Each limb of a 1,000 kVA transformer carries a winding for 231 V and 1,443 A at 50 Hz. The limb has 435 cm² of net steel, which should stay at or below 1.6 T. From the limb's axis, an insulating cylinder ends at radius 140 mm and the high-voltage barrier begins at 193 mm; air must rise along both. The coil space is 680 mm high. Two upright copper bars, 80 x 10 mm, connect at the rear: the start bar lies inside the first turn with its outer face at 150 mm, the finish bar outside the last turn with its inner face at 172 mm. A short circuit drives 24 kA for 2 s. Insulation is class H, and 900 windings are wound a year.

Turns come first: 231 / (4.44 × 50 × 0.0435 × 1.6) = 14.95, so fifteen.

For 1,443 A, copper foil of 600 x 1.2 gives 720 mm² and 2.0 A/mm². One foil turn makes a layer, with film between turns, and the current can spread over the height to match the outer winding. The 600 width leaves 40 at each end for edge insulation. In the fault, 33 A/mm² for 2 s warms the copper by only about 17 K.

Fifteen turns in one pack would cool on two faces. Split into eight and seven, at radii 150 to 162 and 172 to 182, they have a 10 duct between them and four faces in the air. At the rear the duct closes: the foil runs flat over the start bar, the outer pack comes down on the inner one, and its flat takes the finish bar.

The part in FreeCAD (millimetres):

```python
"""LV winding. Eight and seven turns of foil; the air duct between them closes at the lead bars, where the foil runs from pack to pack."""

import FreeCAD as App
import Part
from FreeCAD import Vector
from math import atan2, cos, degrees, radians, sin, sqrt

LV_TUBE_R = (135, 140)
INNER_PACK_R = (150, 162)
OUTER_PACK_R = (172, 182)
FOIL_W = 600
DUCT = INNER_PACK_R[0] - LV_TUBE_R[1]
PACK_BLEND_R = 40  # where the outer pack leaves its flat
BAR_W = 80
BAR_EDGE_R = 2
UP = Vector(0, 0, 1)
SIDES = (-1, 1)


def polar(r, angle):
    """A point round a limb; angles run from the front toward +x."""
    return Vector(r * sin(radians(angle)), -r * cos(radians(angle)), 0)


def bend(side, x, y, r, sweep):
    """An arc about (x, y) on one side, from the rear flat round toward the front."""
    centre = Vector(side * x, y, 0)
    return Part.Arc(*(centre + polar(r, 180 - side * a) for a in (0, sweep / 2, sweep)))


def face(curves):
    return Part.Face(Part.Wire([c.toShape() for c in curves]))


def inner_turn(radius, eye=INNER_PACK_R[0]):
    """Round, and drawn flat over a lead bar at the rear."""
    corner = BAR_W / 2 * radius / eye
    sweep = 2 * degrees(atan2(corner, radius))
    left, right = (polar(radius, 180 - s * sweep) for s in SIDES)
    r = BAR_EDGE_R + radius - eye
    x = corner * (1 - r / radius)
    left_bend, right_bend = (bend(s, x, radius - r, r, sweep) for s in SIDES)
    return face([
        Part.LineSegment(left_bend.StartPoint, right_bend.StartPoint),
        right_bend,
        Part.LineSegment(right_bend.EndPoint, right),
        Part.Arc(right, Vector(0, -radius, 0), left),
        Part.LineSegment(left, left_bend.EndPoint),
        left_bend,
    ])


def outer_turn(radius):
    """Round; at the rear it comes down on the inner pack, and its flat takes the finish bar."""
    r = PACK_BLEND_R + radius - OUTER_PACK_R[0]
    y = radius - DUCT - r
    x = sqrt((radius - r) ** 2 - y ** 2)
    left_bend, right_bend = (bend(s, x, y, r, degrees(atan2(x, y))) for s in SIDES)
    return face([
        Part.LineSegment(left_bend.StartPoint, right_bend.StartPoint),
        right_bend,
        Part.Arc(right_bend.EndPoint, Vector(0, -radius, 0), left_bend.EndPoint),
        left_bend,
    ])


def pack(turn, radii):
    inside, outside = (turn(r).extrude(UP * FOIL_W) for r in radii)
    return outside.cut(inside)


result = pack(inner_turn, INNER_PACK_R).fuse(pack(outer_turn, OUTER_PACK_R)).removeSplitter()
Part.show(result)
```
